- Job: the left headlight of a toy motorcycle, a silver face filling a window in the blue nose. It doesn't light up.
- Datum: front axle, floor, middle plane; (back, up) in mm.
- The window's corners are (-10.4, 68.3), (-10.5, 64.4), (-8.5, 62.9), (-2.5, 68.9), (-0.2, 77.8) and (-6.2, 73.1). They hold 21 mm out from the middle plane, and the window widens inward by 1 degree a side.
- The nose skin is ABS, 1.5 mm thick. Its tip lies 15 mm ahead of the axle at 63 up, 13 at 70 and 8.5 at 77. It is 19 to 20 mm wide each side, 24 mm behind the axle.
- The two halves of the nose meet on the middle plane; keep off that joint.
- Fingers will push and pick at it. It must never come out forwards.
- It is fitted by hand from inside, before the nose is closed. There is no paint line.
- 200,000 a year.

A child can pick at the lamp from the front, so it goes in from behind. A flange 1.1 mm thick reaches past the window on all sides but the top, with a 0.05 mm gap to the skin for cement. A pull presses it against the skin, and the cement holds against tilting and a push inward.

The lens stands forward of the flange and fills the window with 0.25 mm to spare all round. Its face lies 0.2 mm below the skin, so no edge stands proud for a fingernail. Its sides taper with the window, which lets it slide home by hand.

Silver ABS gives the colour without paint and cements well to an ABS nose. The back is hollowed to the nose's own curve. The lens is still about 2.5 mm thick against the flange's 1.1 mm, so its face may sink a little. The flange ends 4.5 mm from the middle plane, clear of the joint.

The part in CadQuery (millimetres):

```python
"""Headlight left."""

import math
import cadquery as cq

WALL = 1.5
DRAFT = math.tan(math.radians(1))
NOSE_END = 24
COWL = [(49, -11, 17), (56, -14.3, 18.5), (63, -15, 19.5), (70, -13, 19.8), (77, -8.5, 19), (84, -2.5, 17), (92, 5, 13.5)]  # height, tip, width
LAMP = [(-10.4, 68.3), (-10.5, 64.4), (-8.5, 62.9), (-2.5, 68.9), (-0.2, 77.8), (-6.2, 73.1)]
LAMP_FOOT, LAMP_FLANGE = 4.5, [(-16, 61.5), (-8, 61.5), (-1.3, 68.2), (1.2, 78), (-1.2, 76), (-9.3, 67.5), (-16, 67.5)]


def inset(outline, by):
    """The outline with each side moved in."""
    points = [cq.Vector(*p, 0) for p in outline]
    sides = [(b - a).normalized() for a, b in zip(points[-1:] + points, points + points[:1])]
    up = cq.Vector(0, 0, 1)
    return [p + up.cross(u + v) * (by / (1 + u.dot(v))) for p, u, v in zip(points, sides, sides[1:])]


def ring(points, corner):
    """A closed wire through the points, rounded at the corners."""
    def toward(p, q):
        return p + (q - p) * min(corner / (q - p).Length, 0.45)

    bends = [[toward(b, a), b, toward(b, c)] for a, b, c in zip(points[-1:] + points, points, points[1:] + points[:1])]
    edges = []
    for a, b in zip(bends, bends[1:] + bends[:1]):
        edges += [cq.Edge.makeBezier(a), cq.Edge.makeLine(a[2], b[0])]
    return cq.Wire.assembleEdges(edges)


def form(outline, steps, corner):
    """A solid through the outline, set in at each height: steps are (inset, height)."""
    rings = [ring([p + cq.Vector(0, 0, z) for p in inset(outline, by)], corner) for by, z in steps]
    return cq.Workplane(obj=cq.Solid.makeLoft(rings, True))


def block(outline, top, corner, foot=-1):
    """A drafted block that stands on the middle plane."""
    return form(outline, [(-DRAFT * (top - foot), foot), (0, top)], corner)


def prow(rows, wall=0):
    """A nose lofted upward through level sections (height, tip, width), open to the rear; with wall, the room inside it."""
    rings = []
    for k, (y, tip, width) in enumerate(rows):
        a, b = rows[max(k - 1, 0)], rows[min(k + 1, len(rows) - 1)]
        tip = tip + wall * math.hypot(1, (b[1] - a[1]) / (b[0] - a[0]))
        width = width - wall * math.hypot(1, (b[2] - a[2]) / (b[0] - a[0]))
        side = [(NOSE_END + wall, width), (tip + 0.3 * (NOSE_END - tip), width), (tip - 0.25 * (NOSE_END - tip), 0.35 * width)]
        points = [cq.Vector(x, y, z) for x, z in side] + [cq.Vector(x, y, -z) for x, z in side[::-1]]
        rings.append(cq.Wire.assembleEdges([cq.Edge.makeBezier(points), cq.Edge.makeLine(points[-1], points[0])]))
    return cq.Workplane(obj=cq.Solid.makeLoft(rings))


def lamp_outline(grow, corner=1.2):
    return form(LAMP, [(-grow - 22 * DRAFT, -1), (-grow, 21)], corner)


def make_headlight_left():
    """The lens fills its window from inside; its flange is cemented behind the nose."""
    lens = prow(COWL, 0.2).intersect(lamp_outline(-0.25))
    flange = prow(COWL, WALL + 0.05).intersect(block(LAMP_FLANGE, 20, corner=1))
    above_foot = cq.Workplane("XY", origin=(0, 70, LAMP_FOOT)).box(100, 100, 50, centered=(True, True, False))
    return lens.union(flange).intersect(above_foot).cut(prow(COWL, WALL + 1.15))


result = make_headlight_left()
```
